This part steadies the upper end of a vertical ball screw in a robot's lift, and stops the carriage at the top.

Datum: the screw's axis, with y toward the back; z = 0 is where the stop buffers seat.
- Bearing 10 × 26 × 8, already pressed on the screw, at z = 4 to 12. The part comes down over it from above.
- The screw's end moves 0.24 mm along its axis as temperature changes.
- Mast, of 6063-T6: two seats at y = 4, M5 threads right through its 7 mm web at x = ±50, z = 6, between shoulders 115 mm apart. Between the seats is a trough 72 mm wide, 34 mm deep behind the axis.
- Two buffers with M4 studs, 8 mm long, at x = ±15, y = −30, pointing down.
- A cover sheet at y = −37.5, with M3 screws at x = ±22, z = 6.
- The lift motor can press 2,000 N against the buffers.
- 100 a year.

The bearing is on the screw before this part arrives, so the bore runs straight through at 26 mm with no lip. The outer ring can slide in it and take up the 0.24 mm, provided that the bore measures H7 after anodising, which narrows it by about 0.01 mm. The 12 mm thickness guides the full 8 mm ring, flush with the top.

It is milled from 6061-T6 and anodised. A 56 mm wide body reaches back into the trough and forward to the cover sheet. Two ears carry the M5 screws. They span 114.85 mm, which leaves 0.15 mm between the shoulders, so the screw can line the block up before it is tightened.

The buffers sit 34 mm in front of the seats. At 2,000 N that is 68 Nm, held by two screws 6 mm below the block's upper edge: 5.7 kN each. Class 12.9 M5 screws bear that, but the threads in the mast should be tested. The buffer threads go right through the block, and the M3 threads are blind.

CAD program (CadQuery, mm):

```python
"""Upper bearing block. It slides down over the 6000 bearing on the screw's end, whose outer ring floats in the H7 bore."""

import cadquery as cq

CLEAR = {2: 2.4, 2.5: 2.9, 3: 3.4, 4: 4.5, 5: 5.5, 6: 6.6, 8: 9}  # ISO 273 clearance holes
PITCH = {2: 0.4, 2.5: 0.45, 3: 0.5, 4: 0.7, 5: 0.8, 6: 1, 8: 1.25}
RAIL_Y = 54
SCREW_Y = 50
RAIL_X = 50
RAIL_W = 15
DATUM_X = RAIL_X + RAIL_W / 2  # the mast's two shoulders, milled with its seats, between which this block lies
BUFFERS = [(-15, -30), (15, -30)]
BAR_PLAY = 0.15  # between the shoulders; the block is tightened once the screw has lined it up
BAR_W = 2 * DATUM_X - BAR_PLAY
BAR_DEPTH = 24
BAR_T = 12
FLOATING_BEARING = (10, 26, 8)
BACKING_Y = 12.5
BACKING_X = 22

half = 28
seat = RAIL_Y - SCREW_Y
front = BACKING_Y - SCREW_Y
back = 22


def pair(x, y=0):
    return [(-x, y), (x, y)]


def facing(y):
    """The plane at y that looks toward -y, with x to the right and z up."""
    return cq.Workplane("XZ", origin=(0, y, 0))


# A bar across the mast's two seats, with its origin on the ball screw.
bar = (
    cq.Workplane("XY", origin=(0, seat - BAR_DEPTH, 0))
    .box(BAR_W, BAR_DEPTH, BAR_T, centered=(True, False, False))
    .edges("|Z and <Y").fillet(2)
    .edges("|Z and >Y").fillet(1)
)
middle = (
    cq.Workplane("XY", origin=(0, front, 0))
    .box(2 * half, back - front, BAR_T, centered=(True, False, False))
    .edges("|Z").fillet(2)
)
inner_corners = cq.selectors.BoxSelector(
    (-half - 1, seat - BAR_DEPTH - 1, 1), (half + 1, seat + 1, BAR_T - 1)
)
block = bar.union(middle).edges(inner_corners).fillet(5)

block = block.cut(facing(seat).pushPoints(pair(RAIL_X, BAR_T / 2)).circle(CLEAR[5] / 2).extrude(BAR_DEPTH))

# Blind M3 threads, 7 deep; the tap drill runs three pitches further.
backing_screws = facing(front).pushPoints(pair(BACKING_X, BAR_T / 2))
block = block.cut(backing_screws.circle(3 / 2).extrude(-7))
block = block.cut(
    facing(front)
    .pushPoints(pair(BACKING_X, BAR_T / 2))
    .circle((3 - PITCH[3]) / 2)
    .extrude(-(7 + 3 * PITCH[3]))
)

result = (
    block.faces(">Z").workplane(origin=(0, 0, 0))
    .hole(FLOATING_BEARING[1])
    .pushPoints(BUFFERS).hole(4)
)
```
